The sheet hood of a robot's cabinet is lowered over a welded steel frame from above, by people who can't see the frame's top. Four supports on the frame must catch it and then carry its roof.

- Each stands on the flat top of a 38.1 mm square steel tube with 2.4 mm walls; that face is z = 0.
- The roof's ribs come to rest with their undersides at z = 67.5. Each has a 13 mm hole over the support's axis.
- The roof sheet lies at z = 85.5 and must not be touched.
- The hood may arrive 4 mm off centre and must find its own place.
- Load: up to 500 N straight down on each, when someone leans on the roof.
- 240 a year, dry indoor air.

Finding the hole blind calls for a tapered nose, and carrying the rib calls for a shoulder, so this is a turned piece. S235 can be welded straight onto the tube and coated with the frame.

The body is 18 mm across and 67.5 high. Its shoulder leaves a flat ring 2 mm wide round the rib's 13 mm hole, and 500 N on the whole section is only 2 MPa. Above it a 10 mm spigot stands straight for 5 mm and then tapers to 4 mm at the tip. The tip enters the hole when the hood is as much as 4.5 mm off. Once seated, the spigot has 1.5 mm of room all round, which lets four welded pillars and two ribs fit together.

It ends at 79.5 mm, 6 mm under the roof sheet.

The model, in CadQuery:

```python
"""Roof pillar. Its tapered spigot finds the roof's rib as the hood is let down."""

import cadquery as cq

SKIN = 1.52
HEIGHT = 1650
FRAME_TOP = 1563
RIB_HIGH = 18
PILLAR_SPIGOT = 10


def pillar(d, high, edge=0.5, bore=0):
    """The profile of a plain turned piece with broken edges."""
    return [(bore / 2, 0), (d / 2 - edge, 0), (d / 2, edge), (d / 2, high - edge), (d / 2 - edge, high), (bore / 2, high)]


PILLAR_HIGH = HEIGHT - SKIN - RIB_HIGH - FRAME_TOP
ROOF_PILLAR_PROFILE = [
    *pillar(18, PILLAR_HIGH)[:-1],
    (PILLAR_SPIGOT / 2, PILLAR_HIGH),
    (PILLAR_SPIGOT / 2, PILLAR_HIGH + 5),
    (2, PILLAR_HIGH + 12),
    (0, PILLAR_HIGH + 12),
]

result = (
    cq.Workplane("XZ")
    .polyline(ROOF_PILLAR_PROFILE)
    .close()
    .revolve(360, (0, 0, 0), (0, 1, 0))
)
```
